- Underside of a target drone's left wing. Datum: x outboard from the aircraft's centre plane, y from the tail tip.
- Wing section: symmetric, 68 thick at x 110 (y 481 to 1,724) and 20 at x 687 (y 603 to 847).
- Upper skin: meets it on the chord plane. A fixed strake carries on from y 1,477.
- Body: 240 round, centred on the chord plane. The wing slides off it sideways, and the corner between them must be faired.
- Ribs at x 122, 235, 318, 400, 500, 591 and 681.
- Flap: hinge line from (128, 593) to (431, 655), round nose of radius 9.4. Aileron: hinge line at y 655, x 435 to 588, nose 9.4 to 7.3.
- Servo cover, flush: 56.4 × 84.4 at (458, 750).
- Air load: 5.2 kPa.
- Sun, 70 °C; 100 a year.

The air load sets the wall. Between the ribs at 122 and 235 the skin spans 110 mm, and 5.2 kPa bends a 1.9 mm wall to about 9 MPa. So 2 mm polycarbonate sheet is enough, vacuum formed in a hollow tool that gives a smooth outside.

The fairing is moulded in as a 20 mm radius that turns down along the body, which saves a separate fillet. It runs out toward the rear; at the front edge it is still 19.7 mm, and carries on along the strake. Its edge is trimmed 0.3 mm clear of the body, so the wing slides off without scraping.

At the rear, the router cuts 7 mm ahead of the hinge lines. The lip still covers the front of the round noses, which turn under it without touching. Outboard of the aileron the skin runs on to the trailing edge.

The servo opening is 58 × 86 mm, 0.8 mm clear of its cover all round, with 6 mm corners.

CAD program (CadQuery, mm):

```python
"""Left wing lower skin. Here x runs toward the right wing and z up from the chord plane, so the part lies at negative x and z."""

import math
import cadquery as cq

BODY_R = 120
BUTT = 0.08
SKIN = 1.9
WING_ROOT, WING_TIP = (110, 1724, 481, 68), (687, 847, 603, 20)  # x, leading edge, trailing edge, thickness
NOSE_SET = 1.65  # the skin's inner face starts this far behind the leading edge
FOIL = 1.0585  # brings the section v - v^4 to half the thickness
STRAKE_SEAM_Y = 1477
# moulded into the skins, above and below: it grows from rear to full, and runs out from fade to front
BLEND_R, BLEND_REAR, BLEND_FULL, BLEND_FADE, BLEND_FRONT = 20, 590, 760, 1400, 2270
BLEND_END, BLEND_SINK, BLEND_TOP = 3, 0.1, 80  # its radius at both ends; how far its toe lies in the skin; its steepest slope in the tool
ROOT_GAP = 0.3
BLISTER_X = 458
SWEEP = 11.5
FLAP = ((63, 580), SWEEP, 431)  # pivot, sweep, outer end
AILERON = ((461, 655), 0, 588)
END_GAP = 3
LIP = 7
EDGE_T = 1.2
PUSHROD = 95
COVER = (58, 86)


def sin(angle):
    return math.sin(math.radians(angle))


def cos(angle):
    return math.cos(math.radians(angle))


def steps(a, b, count):
    return [a + (b - a) * k / count for k in range(count + 1)]


def crowded(a, b, count):
    """Steps that are shorter toward both ends."""
    return [a + (b - a) * sin(angle) ** 2 for angle in steps(0, 90, count)]


def hinge_y(surface, s, ahead=0):
    pivot, sweep, _ = surface
    return pivot[1] + (s - pivot[0]) / cos(sweep) * sin(sweep) + ahead / cos(sweep)


def section(s):
    """Leading edge, trailing edge and thickness at s along the span."""
    share = (s - WING_ROOT[0]) / (WING_TIP[0] - WING_ROOT[0])
    return [a + (b - a) * share for a, b in zip(WING_ROOT[1:], WING_TIP[1:])]


def half(s, y, inside=False):
    """Height of the skin's outer or inner face above the chord plane."""
    lead, trail, thick = section(s)
    lead -= NOSE_SET * inside
    v = math.sqrt(max(lead - y, 0) / (lead - trail))
    return FOIL * thick * (v - v**4) + EDGE_T / 2 * v**2 - SKIN * inside


def foil(s, inside=False):
    """The lower curve of the symmetric section, thickest at 40% of the chord, closed along the chord plane."""
    lead, trail, thick = section(s)
    lead -= NOSE_SET * inside
    poles = [(0, 0), (0, 1 / 4), (1 / 6, 1 / 2), (1 / 2, 3 / 4), (1, 0)]
    points = [
        cq.Vector(s, lead - (lead - trail) * u, -(FOIL * thick * h + EDGE_T / 2 * u - SKIN * inside))
        for u, h in poles
    ]
    nose, tail = points[0], points[-1]
    heel = cq.Vector(tail.x, tail.y, nose.z)
    return cq.Wire.assembleEdges(
        [cq.Edge.makeBezier(points), cq.Edge.makeLine(tail, heel), cq.Edge.makeLine(heel, nose)]
    )


def panel_half(inner, outer, inside=False):
    """What lies between the chord plane and a panel's skin."""
    return cq.Workplane(obj=cq.Solid.makeLoft([foil(s, inside) for s in (inner, outer)], True))


def blend_arc(y, inside=False):
    """Centre and radius at y of the arc that touches body and skin, and the skin's slope under it. At its two ends it dips under the skin."""
    share = sin(90 * min((y - BLEND_REAR) / (BLEND_FULL - BLEND_REAR), (BLEND_FRONT - y) / (BLEND_FRONT - BLEND_FADE), 1)) ** 2
    radius, dip = BLEND_END + (BLEND_R - BLEND_END) * share, BLEND_END * (1 - share) ** 16
    s, reach = BODY_R, BODY_R + radius
    for face in (False, False, False, False, inside):
        slope = math.degrees(math.atan(half(s - 0.5, y, face) - half(s + 0.5, y, face)))
        r = radius + SKIN * face
        n = half(s, y, face) + r / cos(slope) - BLEND_SINK
        s = s if face else math.sqrt(reach**2 - n**2)
    return (s, n - dip), r, slope


def blended(s, y, inside=False):
    """Height of a skin's outer or inner face near the root, with the blend."""
    flat = half(s, y, inside)
    if not BLEND_REAR < y < BLEND_FRONT:
        return flat
    (x, z), r, _ = blend_arc(y, inside)
    return flat if s > x else max(flat, z - math.sqrt(r**2 - min(x - s, r * sin(BLEND_TOP)) ** 2))


def panel_blend(inside=False):
    """What lies under the blend: lofted through its arcs, with a ramp down inside the body."""
    sections = []
    for y in crowded(BLEND_REAR, STRAKE_SEAM_Y + 5, 28):
        (x, z), r, slope = blend_arc(y, inside)
        toe, middle, top = [(x - r * sin(angle), z - r * cos(angle)) for angle in steps(slope, BLEND_TOP, 2)]
        corners = [toe, middle, top, (top[0] - 8, top[1]), (top[0] - 70, -10), (toe[0], -10), toe]
        corners = [cq.Vector(px, y, -pz) for px, pz in corners]
        arc = cq.Edge.makeThreePointArc(*corners[:3])
        sections.append(cq.Wire.assembleEdges([arc, *cq.Wire.makePolygon(corners[2:]).Edges()]))
    return cq.Workplane(obj=cq.Solid.makeLoft(sections))


def root_line(ys, gap):
    """(s, y) along which a skin is trimmed to the body."""
    line = []
    for y in ys:
        low, high = 80, BODY_R + 10
        for _ in range(13):
            s = (low + high) / 2
            inner, outer = [max(blended(s, y, inside), 0) for inside in (True, False)]
            low, high = (s, high) if math.hypot(s - gap, min(inner, outer)) < BODY_R else (low, s)
        line.append((high, y))
    return line


# What the router takes off a skin: the root, and the bay of the control surfaces
front = STRAKE_SEAM_Y + 5
inner, middle, edge = WING_ROOT[0] - 80, FLAP[2] + END_GAP - 1, AILERON[2] + END_GAP
root = root_line(crowded(hinge_y(FLAP, BODY_R) - 10, front, 32), ROOT_GAP)
root_cut = (
    cq.Workplane("XY")
    .moveTo(*root[0])
    .spline(root[1:], includeCurrent=True)
    .lineTo(root[-1][0], front + 30)
    .lineTo(inner, front + 30)
    .lineTo(inner, root[0][1])
    .close()
    .extrude(BODY_R, both=True)
)
bay_cut = (
    cq.Workplane("XY")
    .polyline([
        (edge, hinge_y(AILERON, edge, LIP)),
        (middle, hinge_y(FLAP, middle, LIP)),
        (inner, hinge_y(FLAP, inner, LIP)),
        (inner, 0),
        (edge, 0),
    ])
    .close()
    .extrude(BODY_R, both=True)
    .edges("|Z").edges(">X").edges(">Y")
    .fillet(3.2)
)
# the servo comes out here
cover_cut = (
    cq.Workplane("XY")
    .moveTo(BLISTER_X, AILERON[0][1] + PUSHROD)
    .rect(*COVER)
    .extrude(BODY_R, both=True)
    .edges("|Z")
    .fillet(6)
)


def make_right_wing_lower_skin():
    start, tip = WING_ROOT[0] - 10, WING_TIP[0]
    bounds = (
        cq.Workplane("XY")
        .box(tip, STRAKE_SEAM_Y, BODY_R - BUTT, centered=False)
        .translate((0, 0, -BODY_R))
    )
    return (
        panel_half(start, tip - BUTT)
        .union(panel_blend())
        .intersect(bounds)
        .cut(root_cut.union(bay_cut))
        .cut(cover_cut)
        .cut(panel_half(start - 1, tip + 1, True))
        .cut(panel_blend(True))
    )


result = make_right_wing_lower_skin().mirror("YZ")
```
